The pin of a universal joint links a leg's fork to a swivelling shaft. 360 are needed a year.

Measured from the pin's middle, the same both ways:
- Two taper roller bearings of 20 mm bore sit on it from 2 to 17 mm. They press at about 13 mm.
- Sleeves of 20 mm bore, fixed in the fork, hold it from 18 mm outward. Their floors lie at 29.8.
- Each sleeve's floor has a 10 mm hole to the outside, where the fork's cover ends at 37 mm. Fresh grease must get from there into the gap between the bearings, and nothing may stand out.

The leg's drive puts up to 17 kN across the joint, reversing. A runaway into the leg's end buffers can put 47 kN across it, and more if a buffer goes solid; the joints are inspected after any such stop. The pin is pushed in by hand and comes out again for service, so its surface must not wear or pick up marks.

Each end carries 8.5 kN. From the bearing at 13 mm to the middle of the sleeve's grip at 23 is a lever of 10 mm, so the pin sees 85 N m, or 85,000 / 780 = 109 MPa. In normal running, strength is easy. The surface is the harder demand.

I turn it from 42CrMo4 as sold, about 30 HRC, then induction-harden and grind the skin. The core stays tough. The diameter is 19.98 mm, to slide through bearings and sleeves, and the length is 58 mm, which leaves 0.8 mm at each floor. A 1 mm chamfer leads it in.

Grease goes through the pin itself. An M6 thread in one end takes a flush nipple, which sits inside the 10 mm hole. A 5 mm bore runs just past the middle and meets a 3 mm cross hole that opens between the bearings. If that hole triples the stress locally, it is still about 330 MPa, below the core's yield.

A stop on the buffers is another matter. At 47 kN the pin sees 235 N m, or 301 MPa, which it bears as a whole. At the hole's edge that could be about 900 MPa, above the core's yield of some 700, and there only the hardened skin is strong enough. After such a stop the pin must come out, and be replaced if it is bent or cracked at the hole.

The model, in build123d:

```python
"""Cross pin."""

from types import SimpleNamespace as Sizes
from build123d import *

PITCH = {4: 0.7, 5: 0.8, 6: 1, 8: 1.25, 10: 1.5, 12: 1.75, 16: 2}  # ISO 261 coarse
JOINT_NIPPLE = Sizes(thread=6, thread_l=5, flats=7, head=3, deep=7, cross_hole=3, way_in=10)  # DIN 3405 A
PIN_D, PIN_L, PIN_CHAMFER = 19.98, 58, 1
DOWN = (Align.CENTER, Align.CENTER, Align.MAX)


def core(size):
    """The tap drill."""
    return {8: 6.8, 12: 10.2}.get(size, size - PITCH[size])


def blind(d, depth, lead_in=0):
    Cylinder(d / 2, depth, align=DOWN, mode=Mode.SUBTRACT)
    if lead_in:
        Cone(d / 2, d / 2 + lead_in, lead_in, align=DOWN, mode=Mode.SUBTRACT)


with BuildPart() as pin:
    Cylinder(PIN_D / 2, PIN_L)
    chamfer(pin.edges().filter_by(GeomType.CIRCLE), PIN_CHAMFER)
    with Locations((0, 0, PIN_L / 2)):
        blind(JOINT_NIPPLE.thread, JOINT_NIPPLE.deep)
        blind(core(JOINT_NIPPLE.thread), PIN_L / 2 + JOINT_NIPPLE.cross_hole)
    Cylinder(JOINT_NIPPLE.cross_hole / 2, PIN_L, rotation=(90, 0, 0), mode=Mode.SUBTRACT)

result = pin.part
```
